Between the entry die plate of a stamping die and its shoe lies a 12 mm space for this plate. Positions: (x,y) in mm from the shoe's centre; slashes give all combinations.
- Room: x -72..114, y 50..220.
- A cutting insert on (-7.5..31.5,103..134.5) presses with 45 kN. The shoe is open below at (-9..33,104.5..136).
- Slugs leave the insert through 8.7 mm (24,125), 4 mm (14.75,128.25), and an L, 0.65 larger all round than (-4,113.75) (13.5,113.75) (13.5,119.5) (2,119.5) (2,130.5) (-4,130.5).
- M4 insert screws end here: (-11.5,120) (35.5,126).
- M8 screws pass: (-51/79,197/129/60.5). 8.01 mm dowels pass without locating it: (-28.5/56.5,163/92.5).
- Lifter heels, 5 x 15 along y, move inside: (7.5/29,195.5/159) (8.5,86); one 6 mm round: (30,100).
- Stop buttons press 940 N each: (-28.5/56.5,187/129/71).
- 16 mm guide pins land on it if the ram is low: (-47.5/75.5,167.5/91). Their bores and pilot holes (24,108.25/91.5/74.75/58) need vents.
- 12 a year.

The cutting insert stands almost wholly over the shoe's slug opening, so this plate has to bridge it. As a beam over 31.5 mm it sees 45,000 x 31.5 / 8 = 177,000 N mm. Beside the L-shaped slug hole about 22 mm of the opening's width is left: 22 x 12² / 6 = 528 mm³, or 335 MPa. The insert's own stiffness helps, but that is close to the yield of plain C45. I choose D2, milled, hardened, ground and wire-cut. The hard face also takes the stop buttons, and the guide pins if the ram is set too low.

The plate is 156 x 160.5 mm. The L opening is 1 mm larger all round than the L outline, 0.35 mm more than the insert's, so slugs meet no ledge.

Dowel holes are 8.1 mm, so the dowels locate only the die plate. Lifter heels get 7 x 17 mm openings, 1 mm clear all round. Holes of 9 mm vent the guide bores and pilot holes. The M4 threads are cut in the plate itself.

The model, in CadQuery:

```python
"""Entry die backing."""

import math
import cadquery as cq


def pairs(offset, *ys):
    """Places on both sides of the modules' centre line."""
    return [(MODULE_X + side * offset, y) for y in ys for side in (-1, 1)]


def station(number, offset=(0, 0)):
    return PILOT_X + offset[0], FIRST_Y - number * FEED + offset[1]


CLEARANCE = {3: 3.4, 4: 4.5, 5: 5.5, 8: 9, 12: 13.5}
DOWEL_D = 8
EDGE = 0.8
CORNER_R = 1  # takes the edge off the plates' upright corners
LOOSE = 0.2
CUT_GAP, CORE_GAP = 0.15, 0.1  # gaps on each side in the cutting insert; CORE_GAP is for the two round slug holes
FEED, FIRST_Y, PILOT_X = 16.75, 125, 24
SMALL = (-9.25, 3.25)  # the small round slug hole, from the large one
LARGE_D, SMALL_D = 7.5, 2.75
DIE_BACKING_T = 12
MODULE_X, MODULE_W, MODULE_END, UNIT_Y = 14, 156, 211, 11
VENT_D = 9
PIN_POCKET_D = 6.5
LIFTER_W = 5
LIFTER_HEEL_L = 15
NOTCH_Y = 113.75  # where the L outline begins in y; it is one FEED long
NOTCH = [(-4, NOTCH_Y), (13.5, NOTCH_Y), (13.5, 119.5), (2, 119.5), (2, NOTCH_Y + FEED), (-4, NOTCH_Y + FEED)]
RELIEF = 0.5
PILOT_HOLE_D = LARGE_D + 2 * CUT_GAP
INSERT_SCREWS, INSERT_THREAD = [(-11.5, 120), (35.5, 126)], 4
INSERT_HOLES = [(station(0), LARGE_D + 2 * CORE_GAP), (station(1), PILOT_HOLE_D), (station(0, SMALL), SMALL_D + 2 * CORE_GAP)]
DIE_GAP = 79
LEFT = MODULE_X - MODULE_W / 2
INNER = UNIT_Y + DIE_GAP / 2

PILOT_HOLES = [station(k) for k in range(2, 5)]
SCREWS = pairs(65, 197, 129, 60.5)
GUIDES = pairs(61.5, 167.5, 91)
DOWELS = pairs(42.5, 163, 92.5)
FLAT_LIFTERS = [(7.5, 195.5), (29, 195.5), (7.5, 159), (29, 159), (8.5, 86)]
ROUND_LIFTERS = [(30, 100)]

top = DIE_BACKING_T

# A plate with the edges of both faces chamfered.
plate = (
    cq.Workplane("XY")
    .box(MODULE_W, MODULE_END - INNER, top, centered=False)
    .translate((LEFT, INNER, 0))
    .edges("|Z").fillet(CORNER_R)
    .faces("<Z or >Z").edges().chamfer(EDGE)
)

plate = (
    plate.faces(">Z").workplane(origin=(0, 0, 0))
    .pushPoints(SCREWS + PILOT_HOLES).hole(CLEARANCE[8])
    .pushPoints(DOWELS).hole(DOWEL_D + LOOSE / 2)
    .pushPoints(GUIDES).hole(VENT_D)
    .pushPoints(ROUND_LIFTERS).hole(PIN_POCKET_D)
    .pushPoints(INSERT_SCREWS).hole(INSERT_THREAD)
)
for at, d in INSERT_HOLES:
    plate = plate.pushPoints([at]).hole(math.ceil(d + 2 * RELIEF))

lifter_room = (
    cq.Workplane("XY")
    .pushPoints(FLAT_LIFTERS)
    .rect(LIFTER_W + 2, LIFTER_HEEL_L + 2)
    .extrude(top)
    .edges("|Z").fillet(1)
)
notch_opening = (
    cq.Workplane("XY")
    .polyline(NOTCH).close()
    .offset2D(2 * RELIEF, "intersection")
    .extrude(top)
    .edges("|Z").fillet(1)
)

result = plate.cut(lifter_room).cut(notch_opening)
```
